On each side of a garden swing's stand, a front and a rear leg slope apart towards the ground. This piece keeps them from spreading.

It is bolted to the outer faces of the legs, which are 40 mm tubes in one upright plane. Each end takes one M6 bolt, square to that plane. The front bolt is 326 mm above the ground and 347 forward of the middle; the rear one is 360 high and 329 rearward. The bolts also pass through the legs, and leave only about 2 mm for each end.

At one and a half times full load on slippery paving, expect 900 N of tension, with no permanent bending. There are two on each swing, 40,000 a year, and they live outdoors.

A tension of 900 N over 676 mm needs little metal, so I take S355 tube, 16 × 0.8, and press its ends flat. Each flat is 1.6 mm thick and about 25 wide. The bolt then clamps it directly to the leg, and no bracket is needed. The 6.6 mm hole sits 14 mm from the end. The net section there is 18 × 1.6 mm, which sees 31 MPa.

The tube bows down in the middle, by 34 mm from the line between the bolts, with one bend of 200 mm radius. The tension therefore bends it: 900 × 34 / 138.3 = 221 MPa, plus 24 from the direct pull. That makes 245 against a yield of 355, and it is what uses up the strength.

The flats are 40 mm long and run into the round tube over a short taper. The brace is bent, pressed and pierced, then powder coated.

The part in FreeCAD (millimetres):

```python
"""Side brace."""

from math import cos, pi, radians, sin, tan

import FreeCAD as App
import Part
from FreeCAD import Vector

X, Y, Z = Vector(1, 0, 0), Vector(0, 1, 0), Vector(0, 0, 1)


def way(angle):
    """A direction in the side view: 0 is to the rear, 90 is up."""
    return Y * cos(radians(angle)) + Z * sin(radians(angle))


def at_height(start, direction, z):
    return start + direction * ((z - start.z) / direction.z)


def beyond(point, seen_from, distance):
    return point + (point - seen_from).normalize() * distance


M6_HOLE = 6.6
BEAM_TUBE = (40, 2)
LEG_TUBE = (40, 1.5)
BRACE_TUBE = (16, 0.8)
EYE = 14  # from a flattened end to its hole
LEG_R = LEG_TUBE[0] / 2
SPLAY = 28
STANCE = 520
BEAM_R = BEAM_TUBE[0] / 2
HOLLOW = 15.5
LEG_Y = BEAM_R + LEG_R - HOLLOW
REARWARD = way(SPLAY - 90)
FORWARD = way(-SPLAY - 90)
FRONT_SOLE = Y * -STANCE
REAR_KNEE = Vector(0, LEG_Y, (STANCE - LEG_Y) / tan(radians(SPLAY)))
SHIN = at_height(FRONT_SOLE, FORWARD, 375)
BRACE_BOLTS = at_height(SHIN, FORWARD, 326), at_height(REAR_KNEE, REARWARD, 360)
BRACE_SAG, BRACE_BEND, BRACE_FLAT = 35, 200, 40
BRACE_APEX = (BRACE_BOLTS[0] + BRACE_BOLTS[1]) * 0.5 - Z * BRACE_SAG
BRACE_PATH = [beyond(BRACE_BOLTS[0], BRACE_APEX, EYE), BRACE_APEX, beyond(BRACE_BOLTS[1], BRACE_APEX, EYE)]


def bent_path(first, apex, last, bend):
    """Two straight runs in the side view, joined by an arc."""
    inward, outward = (apex - first).normalize(), (last - apex).normalize()
    half = inward.getAngle(outward) / 2
    reach = bend * tan(half)
    start, end = apex - inward * reach, apex + outward * reach
    chord = (start + end) * 0.5
    middle = chord + (apex - chord).normalize() * (bend * (1 - cos(half)))
    return Part.Wire([
        Part.LineSegment(first, start).toShape(),
        Part.Arc(start, middle, end).toShape(),
        Part.LineSegment(end, last).toShape(),
    ])


def slot(plane, offset, width, height):
    """Slot outline, measured overall, at an offset from a plane."""
    r = height / 2
    a = width / 2 - r
    p1, p2 = Vector(-a, -r, offset), Vector(a, -r, offset)
    p3, p4 = Vector(a, r, offset), Vector(-a, r, offset)
    wire = Part.Wire([
        Part.LineSegment(p1, p2).toShape(),
        Part.Arc(p2, Vector(a + r, 0, offset), p3).toShape(),
        Part.LineSegment(p3, p4).toShape(),
        Part.Arc(p4, Vector(-a - r, 0, offset), p1).toShape(),
    ])
    wire.Placement = plane
    return wire


def circle(plane, offset, radius):
    """Circle outline at an offset from a plane."""
    wire = Part.Wire([Part.makeCircle(radius, Vector(0, 0, offset))])
    wire.Placement = plane
    return wire


corners = BRACE_PATH
size = BRACE_TUBE
flat = BRACE_FLAT
eye = M6_HOLE
bend = BRACE_BEND

d, wall = size
wide, taper = pi * (d - wall) / 2 + wall, 1.2 * d
ends = []
for end, inner in (corners[:2], corners[:-3:-1]):
    normal = (inner - end).normalize()
    ends.append(App.Placement(end, App.Rotation(X.cross(normal), X, normal, "ZXY")))
first, last = (end.multVec(Z * (flat + taper)) for end in ends)

path = bent_path(first, corners[1], last, bend)
outer = path.makePipeShell([circle(ends[0], flat + taper, d / 2)], True, False)
bore = path.makePipeShell([circle(ends[0], flat + taper, d / 2 - wall)], True, False)
piece = outer.cut(bore)

for end in ends:
    along = end.Rotation.multVec(Z)
    tongue = Part.Face(slot(end, 0, wide, 2 * wall)).extrude(along * flat)
    outside = Part.makeLoft(
        [slot(end, flat, wide, 2 * wall), circle(end, flat + taper, d / 2)], True
    )
    inside = Part.makeLoft(
        [
            slot(end, flat + 0.1, wide - 2 * wall, 0.1),
            circle(end, flat + taper, d / 2 - wall),
        ],
        True,
    )
    hole = Part.makeCylinder(eye / 2, 2 * d / 2, end.multVec(Z * EYE) - X * (d / 2), X)
    piece = piece.fuse(tongue).fuse(outside).cut(inside).cut(hole)

result = piece
Part.show(result)
```
